When power fails, springs press an armature against this disc and the disc against a fixed plate, which holds a motor's shaft. Released, the disc spins freely at up to 4500 rpm.

- Fixed spacers set 5.7 mm between the magnet's face and the plate. The armature takes 3 mm of that, and it must have 0.1 mm of travel left.
- The disc sits on a steel hub, 12.0 mm square with 1.5 mm corner radii, and must slide along it without sticking. It is fitted blind over the hub's end.
- The spacers leave a 25 mm circle free. The plate has a 16.5 mm hole and the armature an 11 mm one; both are nickel plated.
- Spring force is 72 N. The shaft must hold 0.318 N m, with a good reserve.

Dry, up to 90 °C, 30,000 a year.

Thickness comes first: 5.7 − 3 − 0.1 = 2.6 mm. Any error goes straight into the 0.1 mm release gap, so the disc is hot-pressed with stock and both faces are then turned to size.

The material is a phenolic friction compound, with at least 0.35 on nickel. To get the most torque from 72 N, only an outer ring from 20 to 24 mm touches; the middle is 0.2 mm lower on each side. Two faces at 11 mm mean radius hold 2 × 0.35 × 72 × 0.011 = 0.55 N m, about 1.7 times the need. The pressure is 72/138 = 0.5 N/mm². At 24 mm the disc clears the spacers by 0.5 mm.

The square hole is broached to 12.1 mm. That 0.1 mm lets the disc slide, at the price of about 1.3° of play on the hub. A 0.4 mm bevel at the hole's mouth on one side helps it find the hub.

The model, in CadQuery:

```python
"""Friction disc. Its thickness sets the gap and its square hole the play, so both are pressed with stock, then faced and broached."""

import cadquery as cq

DISC_T = 2.6
DISC_D, LINING_BORE, LINING_H, DISC_MOUTH = 24, 20, 0.2, 0.4
HUB_AF = 12
HUB_R = 1.5
HUB_PLAY = 0.1


def half_section(*points):
    """Points (diameter, z) of a piece or a cut that is revolved about z."""
    return cq.Workplane("XZ").polyline([(d / 2, z) for d, z in points]).close()


def hub_section(play=0):
    return cq.Sketch().rect(HUB_AF + play, HUB_AF + play).vertices().fillet(HUB_R + play / 2)


stock = 0

root, mouth, web = LINING_BORE - 2 * LINING_H, LINING_BORE + 2 * stock, DISC_T - LINING_H
disc = half_section(
    (0, LINING_H),
    (root, LINING_H),
    (mouth, -stock),
    (DISC_D, -stock),
    (DISC_D, DISC_T + stock),
    (mouth, DISC_T + stock),
    (root, web),
    (0, web),
).revolve(360, (0, 0, 0), (0, 1, 0))
disc = disc.cut(cq.Workplane("XY").placeSketch(hub_section(HUB_PLAY - stock)).extrude(DISC_T))

# upper rim of the square hole
reach = HUB_AF / 2 + 1
rim = cq.selectors.BoxSelector(
    (-reach, -reach, web - 0.1), (reach, reach, web + 0.1), boundingbox=True
)
disc = disc.edges(rim).chamfer(DISC_MOUTH + stock / 2)

result = disc
```
